A flat-deck trailer for construction machines has a bracket that carries the deck between a main beam and the side beam. Distances run outward from the trailer's centre line and down from the deck's underside.

- Main beam: web face at 605 mm. Its top flange is 20 mm thick, level with the deck's underside, and reaches out to 690 mm.
- Side beam: web face at 1,412 mm, from 0 to 254 mm down.
- The deck plate lies on top. Beams and deck are of weldable steel.
- A cable passes through in a rubber grommet that needs a 30 mm hole, at 740 mm out and 92 mm down.
- Load: 18 kN from a machine's track, centred 1,050 mm out. Count on no help from the side beam.
- Both sides of the trailer need it; one part for both is preferred.
- Outdoors, with mud and salt.
- 3,200 a year.

The load acts 445 mm from the main beam, so the root must take 18 x 0.445 = 8.0 kNm. I cut the bracket from 8 mm S355 plate and fold one lip along the top, about 60 mm wide, to give the deck a broad seat. It is 250 mm deep all along, just inside the side beam's web.

At the main beam the top is notched 33 mm down and out to 695 mm. That clears the flange and removes the lip with its whole bend, so only flat plate meets the beam. The 217 mm left there gives 8.0 x 10⁶ / (8 x 217² / 6) = 127 MPa, well inside S355.

The inside bend radius is 20 mm, two and a half thicknesses. The cable hole sits 92 mm down, clear of the bend. Turned half round, the same part fits the other side.

The model, in CadQuery:

```python
"""Outrigger."""

import cadquery as cq

PLATE = 8
WEB = 10
PLATE_R = 20
DECK_Z = 1150
UNDER = DECK_Z - PLATE  # deck plate thickness
BEAM_Y = 600
BEAM_W = 180
WEB_OUT = BEAM_Y + WEB / 2
SIDE_Y = 1416
CROSS_LIP, CROSS_H = 60, 250
OUTRIGGER_END = SIDE_Y - PLATE / 2
LOOM_Y = 740
LOOM_Z = 1050
LOOM_HOLE = 30

clear, notch = BEAM_Y + BEAM_W / 2 + 5, PLATE + PLATE_R + 5
bend_x, bend_z = PLATE / 2 + PLATE_R, -PLATE - PLATE_R  # centre of the bend

# A cross plate with a lip folded over at z = 0
folded = (
    cq.Workplane("XZ", origin=(0, OUTRIGGER_END, 0))
    .moveTo(-PLATE / 2, -CROSS_H)
    .lineTo(-PLATE / 2, bend_z)
    .tangentArcPoint((bend_x, 0), relative=False)
    .lineTo(CROSS_LIP, 0)
    .lineTo(CROSS_LIP, -PLATE)
    .lineTo(bend_x, -PLATE)
    .tangentArcPoint((PLATE / 2, bend_z), relative=False)
    .lineTo(PLATE / 2, -CROSS_H)
    .close()
    .extrude(OUTRIGGER_END - WEB_OUT)
)

# The lip and the bend stop clear of the beam
beam_notch = (
    cq.Workplane("YZ")
    .moveTo(WEB_OUT, -notch)
    .rect(clear - WEB_OUT, notch + 1, centered=False)
    .extrude(2 * CROSS_LIP, both=True)
)

loom_hole = (
    cq.Workplane("YZ")
    .moveTo(LOOM_Y, LOOM_Z - UNDER)
    .circle(LOOM_HOLE / 2)
    .extrude(2 * CROSS_LIP, both=True)
)

result = folded.cut(beam_notch).cut(loom_hole)
```
